This piece carries the liquid round a 90° elbow. Distances run from the crossing of its axes.

- Inlet: a nose for flared tube ends at 55.5 mm. It is 25.8 mm across, with a cone 60° from the axis, a 23.2 mm tip and a 22.3 mm bore, in 29.6 mm room. A nut needs 1-7/16-12 UN thread from 27.3 to 47 mm.
- An indicator ring, 38.8 × 1.8 mm, seats at 24.5 mm. Two opposite 3 mm keys, square to the elbow's plane, reach 17.75 mm from the axis. Midway, 12 mm spans spring in to 17.9 mm.
- Outlet: takes a like nose, its tip first touching at 41.85 mm, and enters its room. A split ring, bore 29.6 mm, pulls the outlet toward its mouth at 47 mm. A nut with a 31.8 mm hole goes on over the mouth.
- 710 N per joint; 1.05 MPa proof. Both are for room temperature: the working pressure, 0.7 MPa there, falls with heat.
- Acids, ammonia, hydrogen peroxide, ultrapure water, 120 °C.
- 10,000 a year.

One piece of PFA resists every liquid named and needs no seam. It is injection moulded in two halves parted through both axes, with two straight cores that meet at a mitre. The bores taper at least 0.5° so that the cores draw. The cores also form the nose and the socket, which keeps parting lines off the seals.

The room round the nose cores out the thread and leaves a nose wall of 1.75 to 2.3 mm. The socket is 0.1 mm a side tight on its nose, as a second seal.

A 31.6 mm collar takes the split ring's pull and still passes the nut's hole. The wall beside it is about 1.95 mm: 710 N over 169 mm² is 4.2 MPa. Its root is rounded 0.3 mm.

Behind the thread, two notches hold the indicator's keys and two flats give its spans room to spring. The flats are slightly crowned, for draft. The gate sits on an outside pad and is milled off.

The part in CadQuery (millimetres):

```python
"""Body."""

from math import radians, sqrt, tan
import cadquery as cq

DRAFT = 0.6
SLOPE = tan(radians(DRAFT))
PLAY = 0.2
SNAP_PLAY = 0.3  # round what drops into a groove or notch
ROOT_R = 0.3  # in loaded inside corners
TUBE_R = 25.4 / 2
SEAL_ANGLE = 60  # of all sealing cones, from the axis: so blunt that the nose is loaded along its wall
CONE_SLOPE = tan(radians(SEAL_ANGLE))
NIP = 0.6  # a nut's travel from the seal's first touch to made up: nose and nut spring so far at 700 N
THREAD_R = 36.51 / 2
PITCH = 25.4 / 12
LEAD_IN = 0.5
ELBOW_R = 30.4 / 2
CROTCH_R = 2
BORE_R, BORE_DRAFT = 22.3 / 2, 0.5  # at the seats
PAD_R, PAD_REACH, PAD_TOP = 5.6, 5.2, 15.5
FIELD_R, FIELD_DEPTH = 4.8, 0.2
GATE_PAD_X, GATE_PAD_TOP, GATE_PAD_L, GATE_PAD_W = 1, 16.5, 8, 4
FLANGE_R, FLANGE_T, FLANGE_FACE = 40.5 / 2, 2.2, 24.5
THREAD_START, THREAD_END = 27.3, 47  # the end face stops the tube nut, or the collar of a like stub
POCKET_R, NOSE_ROOT = 14.8, 26.5  # annular room that takes the flare's tip and cores out the thread
NOSE_R, NOSE_TIP, TIP_R = 25.8 / 2, 55.5, 11.6  # the sealing cone runs out in a flat tip
STUB_R, STUB_END = 28.6 / 2, 63.5
MOUTH_R, MOUTH_DEPTH = 13.2, 3.5
SOCKET_R = NOSE_R - 0.1  # tight on the mating nose, as a second seal
SEAM_AT, SEAM_R = 54, 0.3
GROOVE_R, RAMP_L = 29.6 / 2, 1  # the retaining ring's bed lies on the dry side of the seat
COLLAR_R, COLLAR_START, COLLAR_END = 31.6 / 2, 47, 49.5
GAUGE_T = 1.8
PIP_H = 0.5  # of two pips on the indicator ring (the gauge), which teeth on a nut's face press inward
SPAN_L = 12  # the sprung span under each pip bridges a flat on the body
KEY_W = 3
KEY_DEPTH = 0.5
CLICK = 0.25  # how far the teeth reach past the pips' tops when a nut is made up
CAPTIVE_L = 28.5
CAPTIVE_SHOULDER = 3.5
CAPTIVE_TOOTH_H = 1.2
RETAINER_L = 3
RETAINER_LEAD = 1.6
TEETH_AT = FLANGE_FACE + GAUGE_T + PIP_H - CLICK  # the tips of either nut's teeth, made up on a port
CAPTIVE_BACK = 21
CAPTIVE_FACE = CAPTIVE_BACK + CAPTIVE_L
CAPTIVE_TRAVEL = COLLAR_START - RETAINER_L - CAPTIVE_BACK - CAPTIVE_SHOULDER
MATE_AT = CAPTIVE_FACE + CAPTIVE_TRAVEL + CAPTIVE_TOOTH_H + TEETH_AT
SOCKET_FLOOR = MATE_AT - NOSE_TIP + NIP
STUB_PLANE = cq.Plane(origin=(0, 0, 0), xDir=(0, -1, 0), normal=(0, 0, -1))


def polygon(*points):
    return cq.Sketch().polygon([*points, points[0]])


def round_corners(section, radius, *points):
    for point in points:
        section = section.reset().vertices(cq.selectors.NearestToPointSelector(point)).fillet(radius)
    return section.reset()


def revolve(plane, section):
    return cq.Workplane(plane).placeSketch(section).revolve(360, (0, 0, 0), (1, 0, 0))


def make_bend(radius):
    return cq.Workplane("XY").sphere(radius, angle3=90).rotate((0, 0, 0), (0, 0, 1), 90)


def make_passage():
    """The wetted room: two drafted bores that meet in a ball, and the stub's socket."""
    seat, step = SOCKET_FLOOR + (SOCKET_R - TIP_R) / CONE_SLOPE, STUB_END - MOUTH_DEPTH
    corner_r = BORE_R - NOSE_TIP * tan(radians(BORE_DRAFT))
    port = polygon((0, 0), (NOSE_TIP, 0), (NOSE_TIP, BORE_R), (0, corner_r))
    # The socket's seat has the cone and flat tip of a 1 inch flare nose, so no crevice stays in the bore
    stub = polygon((0, 0), (STUB_END, 0), (STUB_END, MOUTH_R + MOUTH_DEPTH * SLOPE), (step + LEAD_IN, MOUTH_R),
                   (step, SOCKET_R + (step - seat) * SLOPE), (seat, SOCKET_R), (SOCKET_FLOOR, TIP_R),
                   (SOCKET_FLOOR, BORE_R), (0, corner_r))
    stub = round_corners(stub, 2 * ROOT_R, (seat, SOCKET_R))
    return revolve("XY", port).union(revolve(STUB_PLANE, stub)).union(make_bend(corner_r))


flange_back, cone_start = FLANGE_FACE - FLANGE_T, NOSE_TIP - (NOSE_R - TIP_R) / CONE_SLOPE
groove_start = COLLAR_START - RETAINER_L + RETAINER_LEAD - SNAP_PLAY
flat = sqrt(THREAD_R**2 - (SPAN_L / 2)**2)

# Port leg: nose for 1 inch flared tube, annular room, 1-7/16-12 thread, flange
section = polygon((0, 0), (NOSE_TIP, 0), (NOSE_TIP, TIP_R), (cone_start, NOSE_R),
                  (NOSE_ROOT, NOSE_R + (cone_start - NOSE_ROOT) * SLOPE),
                  (NOSE_ROOT, POCKET_R), (THREAD_END, POCKET_R + (THREAD_END - NOSE_ROOT) * SLOPE),
                  (THREAD_END, THREAD_R - PITCH / 2), (THREAD_END - PITCH / 2, THREAD_R), (FLANGE_FACE, THREAD_R),
                  (FLANGE_FACE, FLANGE_R), (flange_back, FLANGE_R), (flange_back - PLAY, ELBOW_R),
                  (0, ELBOW_R))
section = round_corners(section, 2 * ROOT_R, (cone_start, NOSE_R), (NOSE_ROOT, NOSE_R), (NOSE_ROOT, POCKET_R),
                        (flange_back, ELBOW_R))
body = revolve("XY", section)

# Stub leg: skirt with a shallow groove round it, collar that the retaining ring pulls on, the ring's bed
section = polygon((0, 0), (STUB_END, 0), (STUB_END, STUB_R), (COLLAR_END, STUB_R), (COLLAR_END, COLLAR_R),
                  (COLLAR_START, COLLAR_R), (COLLAR_START, GROOVE_R), (groove_start, GROOVE_R),
                  (groove_start - RAMP_L, ELBOW_R), (0, ELBOW_R))
section = round_corners(section, ROOT_R, (COLLAR_END, STUB_R), (COLLAR_END, COLLAR_R), (COLLAR_START, GROOVE_R))
section = round_corners(section, RAMP_L, (groove_start, GROOVE_R))
section = section.push([(SEAM_AT, STUB_R)]).circle(SEAM_R, mode="s").reset()
body = body.union(revolve(STUB_PLANE, section))

# Outer bend
body = body.union(make_bend(ELBOW_R))

# Marking pads with a round field
pad = (
    cq.Workplane("XY", origin=(0, 0, PAD_TOP))
    .polyline([(0, 0), (0, -PAD_REACH), (PAD_REACH, 0)]).close()
    .offset2D(PAD_R)
    .extrude(BORE_R - PAD_TOP, taper=-5)
)
field = cq.Workplane("XY", origin=(0, 0, PAD_TOP)).circle(FIELD_R).extrude(-FIELD_DEPTH, taper=20)
pad = pad.cut(field)
body = body.union(pad).union(pad.mirror("XY"))

# Blend in the inner corner
body = body.edges(cq.selectors.NearestToPointSelector((ELBOW_R, -ELBOW_R, 0))).fillet(CROTCH_R)

# Gate pad on the parting line
gate_pad = (
    cq.Workplane("XY")
    .center(GATE_PAD_X, (GATE_PAD_TOP + TUBE_R) / 2)
    .rect(GATE_PAD_L, GATE_PAD_TOP - TUBE_R)
    .extrude(GATE_PAD_W / 2, both=True, taper=2)
)
body = body.union(gate_pad).cut(make_passage())

# Notches for the gauge's keys
notches = (
    cq.Workplane("XY")
    .pushPoints([(FLANGE_FACE, 0, THREAD_R), (FLANGE_FACE, 0, -THREAD_R)])
    .box(GAUGE_T + SNAP_PLAY, KEY_W + SNAP_PLAY, 2 * (KEY_DEPTH + PLAY), centered=(False, True, True))
)
body = body.cut(notches)

# Drafted flats that let the gauge's spans spring inward
flat_cut = (
    cq.Workplane("YZ", origin=(FLANGE_FACE, 0, 0))
    .polyline([(flat, SPAN_L / 2), (flat + PLAY, 0), (flat, -SPAN_L / 2),
               (FLANGE_R, -SPAN_L / 2), (FLANGE_R, SPAN_L / 2)])
    .close()
    .extrude(THREAD_START - FLANGE_FACE)
)
body = body.cut(flat_cut).cut(flat_cut.mirror("XZ"))

result = body
```
